- Keeps daylight off the patch that a robot's inspection camera looks at. Datum: the camera's axis and the underside of the head's floor plate.
- Four M4 threads in the floor, at X −62 and 58, Y −70 and 62.
- Inside it hangs a round lamp, bolted straight to the floor: 116 mm across at the top, 136 mm from 100 to 140 mm down.
- A spray shield stands beside it: 157 mm down, its edge is at Y −102.
- The work may come up to 165 mm below the floor.
- Open below. Water mist, occasional bumps against parts.
- 1,500 a year.

A box that is open below and widens downward does three jobs: it clears the lamp, shades the patch and slides off a mould core. It grows from 152 × 164 mm at the top to about 189 × 190 mm at the rim, so most of each wall has 5 to 7° of draft. At 159 mm deep it ends 19 mm below the lamp and 6 mm above the nearest work.

PP suits it: mist does not harm it, and it gives when bumped. In a dark colour it reflects little. At 1,500 a year an injection mould pays, and the part comes out finished.

The wall is 3 mm. A small outward step forms a band that stiffens the open rim, and a gusset runs up from it on the spray shield's side, 2 mm clear of the shield.

The top has a 130 mm opening, so the lamp seats on the floor itself, and four 4.5 mm screw holes.

The model, in build123d:

```python
"""Light hood. Z points up; the camera's axis stands at LENS_AT (x 104, y 112), and the floor's underside lies at HEAD_UNDER (z -169)."""

import math
from collections import namedtuple
from build123d import *

CUT = Mode.SUBTRACT
ARC = "arc"
CLEAR = {3: 3.4, 4: 4.5, 5: 5.5, 6: 6.6, 8: 9, 10: 11, 12: 13.5, 16: 17.5, 20: 22}


def polar(r, angle):
    return r * math.cos(math.radians(angle)), r * math.sin(math.radians(angle))


def ring(pcd, count, start=0.0, at=(0, 0)):
    return [(at[0] + x, at[1] + y) for x, y in (polar(pcd / 2, start + 360 * k / count) for k in range(count))]


def grid(xs, ys):
    return [(x, y) for x in xs for y in ys]


def bowed(points):
    spans = zip(points, points[1:] + points[:1], points[2:] + points[:2])
    return Wire([Edge.make_three_point_arc(a[:2], b[:2], c[:2]) if ARC in b else Edge.make_line(a[:2], b[:2]) for a, b, c in spans if ARC not in a])


def outline(points):
    """A flat face through the points; a point (x, y, radius) is rounded, and (x, y, ARC) lies on an arc between its neighbours."""
    face = Face(bowed(points) if any(ARC in p for p in points) else Wire.make_polygon([p[:2] for p in points]))
    for x, y, radius in (p for p in points if len(p) == 3 and ARC not in p):
        face = face.fillet_2d(radius, [face.vertices().sort_by_distance((x, y, 0))[0]])
    return face if face.normal_at().Z > 0 else -face


def oblong(x0, x1, y0, y1, radius):
    return [(x0, y0, radius), (x1, y0, radius), (x1, y1, radius), (x0, y1, radius)]


Flat = namedtuple("Flat", "t outline holes windows", defaults=((),))
HEAD_BACK = -2
HEAD_LOW = -165
HOOD_WALL = 3
HOOD_RIM = -328
LENS_AT = (104, 112)
DECK_SCREWS = (-60, 50, 160)
HOOD_SCREWS, LIGHT_SCREWS = grid((42, 162), (42, 174)), ring(100, 2, 0, LENS_AT)
NOZZLE_AT = (91, -254)
BULKHEAD_AT = (47, -84)
NOZZLE_SCREWS = ring(40, 2, at=(NOZZLE_AT[0], -88))
AIR_HOLE = (24, -56)
HEAD_FLOOR = Flat(4, [(HEAD_BACK, -113, 4), (186, -112, 44), (186, 199, 20), (HEAD_BACK, 200, 4)],
                  {4.5: grid((2,), DECK_SCREWS) + LIGHT_SCREWS + NOZZLE_SCREWS, 60: [LENS_AT], 8.4: [BULKHEAD_AT], 10: [AIR_HOLE, (LENS_AT[0] - 30, LENS_AT[1] - 30)]})
HEAD_UNDER = HEAD_LOW - HEAD_FLOOR.t


def hood_body(wall):
    with BuildPart() as part:
        loft([Pos(0, 0, z) * outline(oblong(26 - grow + wall, 178 + grow - wall, 26 - 0.7 * grow + wall, 190 + 0.7 * grow - wall, 8 - wall))
              for z, grow in ((HEAD_UNDER - wall, 0), (-300, 16), (HOOD_RIM + 15, 16.5), (HOOD_RIM + 12, 18), (HOOD_RIM, 18.5))], ruled=True)
        if not wall:
            loft([Pos(0, 0, z) * outline([(102 - half, y), (102 + half, y), (102 + half, 20), (102 - half, 20)]) for z, half, y in ((-282, 0.5, 16.6), (HOOD_RIM + 13, 6, 12.6), (HOOD_RIM, 7, 12.2))], ruled=True)
    return part.part


def top_holes(opening, screws):
    return [Solid.make_cone(d / 2 + 0.05, d / 2, HOOD_WALL, Plane((*at, HEAD_UNDER - HOOD_WALL))) for d, at in (opening, *((CLEAR[4], at) for at in screws))]


def hood_holes():
    return top_holes((130, LENS_AT), HOOD_SCREWS)


with BuildPart() as part:
    add(hood_body(0))
    add([hood_body(HOOD_WALL), *hood_holes()], mode=CUT)

result = part.part
```
